- Closes the outer end of an aircraft's left wing and gives the air a rounded edge to leave by.
- Datum: outer face of the last rib.
- The wing ends there with a chord of 300 mm and a greatest thickness of about 41 mm, more curved above than below.
- The tip is bonded to that rib, which reaches back to 103 mm ahead of the trailing edge.
- Behind the rib an aileron ends 2.5 mm inboard of the datum and swings 20° up and 15° down. The tip must not touch it.
- The datum lies 3,438 mm from the aircraft's centre; the half span may not exceed 4,000 mm.
- Knocks in handling, rain, sun.
- Four a year.

A small, doubly curved cap wanted four times a year is a job for powder printing, in PA12, which takes knocks without cracking. I make it solid. It is only 20 mm deep and weighs roughly 0.13 kg, and a solid cap gives a full flat face for the glue.

The inner face repeats the wing's section exactly and sits 0.06 mm off the rib for the adhesive. From there the thickness falls along a quarter round and ends at about 19% of the full thickness, just under 8 mm, while the nose draws back by 18 mm. The leading edge thus turns gently into the tip.

The trailing edge stays straight to the end. The last 100 mm or so stands free behind the rib and forms a fixed wall next to the aileron. With the 2.5 mm gap the aileron swings past it freely.

The part in FreeCAD (millimetres):

```python
"""Port wing tip."""

import math
import FreeCAD as App
import Part
from FreeCAD import Vector

BOND = 0.06  # glue line between the rib and the tip
SEAM = 0.09  # half the height of the small flat at the section's nose
TIP_CHORD, TIP_CAP = 300, 20
SPAR_SHARE = 0.3
# Bezier noses, in chords, that run into a flat
WING_UPPER = ((0, 0), (0, 0.05), (0.16, 0.121), (0.4, 0.105), (0.62, 0.0665))
WING_LOWER = ((0, 0), (0, 0.026), (0.07, 0.043), (0.2, 0.0384), (0.35, 0.0312))
EDGE = 1.2


def curve(poles, spans):
    """A cubic spline through points of a Bezier curve, with the Bezier's own end derivatives."""
    bezier = Part.BezierCurve()
    bezier.setPoles(poles)
    points = [bezier.value(k / spans) for k in range(spans + 1)]
    reach = (len(poles) - 1) / (3 * spans)
    start = points[0] + (poles[1] - poles[0]) * reach
    end = points[-1] - (poles[-1] - poles[-2]) * reach

    # each inner point is a weighted mean of three neighbouring spline poles
    sweep = [(start, 0.0)]
    for k in range(1, spans):
        before = 1 / 4 if k == 1 else 1 / 6
        after = 1 / 4 if k == spans - 1 else 1 / 6
        offset, factor = sweep[-1]
        pivot = 1 - before - after - before * factor
        sweep.append(((points[k] - offset * before) * (1 / pivot), after / pivot))
    inner = [end]
    for offset, factor in reversed(sweep):
        inner.append(offset - inner[-1] * factor)
    inner.reverse()

    spline = Part.BSplineCurve()
    spline.buildFromPolesMultsKnots(
        [points[0], *inner, points[-1]],
        [4] + [1] * (spans - 1) + [4],
        [float(k) for k in range(spans + 1)],
        False,
        3,
    )
    return spline


def flank_curve(x, nose, chord, shape, side, backward=False):
    poles = [
        Vector(x, nose + u * chord, side * (z * chord + (SEAM, 0, EDGE, EDGE, EDGE)[k]))
        for k, (u, z) in enumerate(shape)
    ]
    if backward:
        poles.reverse()
    return curve(poles, 14)


def aerofoil(x, nose, chord, upper, lower):
    """A closed section across x."""
    end = nose + chord
    top = flank_curve(x, nose, chord, upper, 1)
    bottom = flank_curve(x, nose, chord, lower, -1, True)
    tail = Part.makePolygon([top.EndPoint, Vector(x, end, EDGE), Vector(x, end, -EDGE), bottom.StartPoint])
    seam = Part.LineSegment(bottom.EndPoint, top.StartPoint)
    return Part.Wire([top.toShape(), *tail.Edges, bottom.toShape(), seam.toShape()])


def thickened(shape, by):
    return tuple((u, z * by) for u, z in shape)


def tip_cap(nose, chord, upper, lower):
    rows = [(BOND, 0, 1)]
    for a in (20, 40, 60):
        angle = math.radians(a)
        rows.append((TIP_CAP * math.sin(angle), 0.07 * chord * (1 - math.cos(angle)), math.cos(angle)))
    rows.append((TIP_CAP, 0.06 * chord, 0.15))
    sections = [
        aerofoil(x, nose + back, chord - back, thickened(upper, share), thickened(lower, share))
        for x, back, share in rows
    ]
    return Part.makeLoft(sections, True, False, False, 8)


def make_port_wing_tip():
    return tip_cap(-SPAR_SHARE * TIP_CHORD, TIP_CHORD, WING_UPPER, WING_LOWER)


result = make_port_wing_tip()
Part.show(result)
```
